- The floor on which one gowned person stands in an air shower; 300 a year.
- Datum: the base plate's top face under the middle of the passage, in mm; y is the walking direction.
- It drops into a well 830 wide (x) and 860 long (y), between the side boxes and the door frames. The joint all round is filled with silicone.
- The standing surface is at z 50.
- Seven bearers along x hold it up. Their crowns are 60 wide, at 120 pitch from y -360 to 360, end at x ±390 and have their tops at z 48.5.
- Wall panels hang over both sides, with their back edges at x ±411.5. The floor must reach under them.
- Load: 150 kg, also on a narrow heel between two crowns.
- Shoes scrape it, and it is wiped daily with 70% isopropanol. No dust or mop water may get underneath.

Shoes would soon wear through paint, so the floor is bare 304, which also stands isopropanol. The sheet is 4 mm thick, to carry a narrow heel between two crowns. The bearers leave only 1.5 mm under the standing surface, so their designer is asked to bring their tops down by 2.5, from z 48.5 to 46.

It is one laser-cut blank with four edges folded down. At 826 x 856 it leaves a 2 mm joint all round for the silicone, and its sides still pass under the wall panels. It weighs about 27 kg, so two people lower it in.

The skirts are 50 deep, so they stand on the base plate. Without them the sheet would overhang the last crown by 38 mm at the doors and the bearers' ends by 23 at the walls, and a heel on its free edge would reach about 6 x 0.51 x 1470 / 4² = 280 MPa, bend it for good and pull at the sealant. They also give the silicone an upright face to hold. The fold's round takes up the top 8 mm, so the silicone goes 12 deep.

The folds meet corner to corner with about 0.3 left open. Above them each corner has a notch 8 mm square, which silicone fills over a plug of foam cord, so no corner needs welding. A narrow heel in the 60 mm between two crowns is the worst case and is to be tested. For 1470 N on a heel of 5 mm radius, a long plate resting on both crowns gives 3 x 1470 / (2π x 4²) x (1.3 ln(2 x 60 / (π x 5)) + 1) = about 160 MPa; 304 yields at about 230. By the same sum a 1.5 mm sheet would reach about 1140 MPa and a 3 mm sheet about 280, so the heel would leave a lasting dent in either.

CAD program (build123d, mm):

```python
"""Tread. Here z = 0 is the standing surface, 50 above the brief's datum."""

from build123d import *

PASSAGE = 800
DEPTH = 1000
BASE = 25
FLOOR = 75
T = 1.2
T_FLOOR = 4  # carries a narrow heel between two crowns; the bearers' tops, now at z = -1.5, must come down to -4
SEAM = 0.2  # each skirt stops so far short of its neighbour's inner face
FRAME_DEPTH = 70
END = DEPTH / 2
POST = END - FRAME_DEPTH  # from the middle to a door frame's inner face
RECESS = 15
TREAD_GAP = 2
PANEL_DEPTH = 11.5


def bent(points, t=T, radii=None):
    """Section of a folded sheet. The metal lies left of the line; each inside radius is t, or is taken from radii."""
    line = [Vector(p) for p in points]
    ways = [(b - a).normalized() for a, b in zip(line, line[1:])]
    lefts = [Vector(-w.Y, w.X) for w in ways]
    other = [p + (a + b) * (t / (1 + a.dot(b))) for p, a, b in zip(line, lefts[:1] + lefts, lefts + lefts[-1:])]
    with BuildSketch() as section:
        Polygon(*line, *reversed(other), align=None)
        for k, r in enumerate(radii or [t] * (len(line) - 2), 1):
            inner, outer = (other[k], line[k]) if ways[k - 1].cross(ways[k]).Z > 0 else (line[k], other[k])
            fillet(section.vertices().sort_by_distance(inner)[0], r)
            fillet(section.vertices().sort_by_distance(outer)[0], r + t)
    return section.sketch


def block(xs, ys, zs, mode=Mode.ADD):
    """A box between two x, two y and two z, on the part that is being built."""
    with Locations((min(xs), min(ys), min(zs))):
        Box(*(abs(b - a) for a, b in (xs, ys, zs)), align=Align.MIN, mode=mode)


def pan(length, width, depth=PANEL_DEPTH, t=T):
    """A sheet with its face at z = 0 and four edges folded down, corner to corner."""
    with BuildPart() as part:
        for plane, a, b in ((Plane.XZ, length / 2, width / 2), (Plane.YZ, width / 2, length / 2)):
            extrude(plane * bent([(a, -depth), (a, 0), (-a, 0), (-a, -depth)], t), b - 2 * t, both=True)
        a, b = length / 2 - t, width / 2 - t
        for s in (-1, 1):
            block((s * a, s * (a + t)), (SEAM - b, b - SEAM), (-depth, -2 * t))
            block((SEAM - a, a - SEAM), (s * b, s * (b + t)), (-depth, -2 * t))
    return part.part


WELL = (PASSAGE + 2 * RECESS, 2 * POST)  # between the side boxes and the door frames

result = pan(*(size - 2 * TREAD_GAP for size in WELL), FLOOR - BASE, T_FLOOR)
```
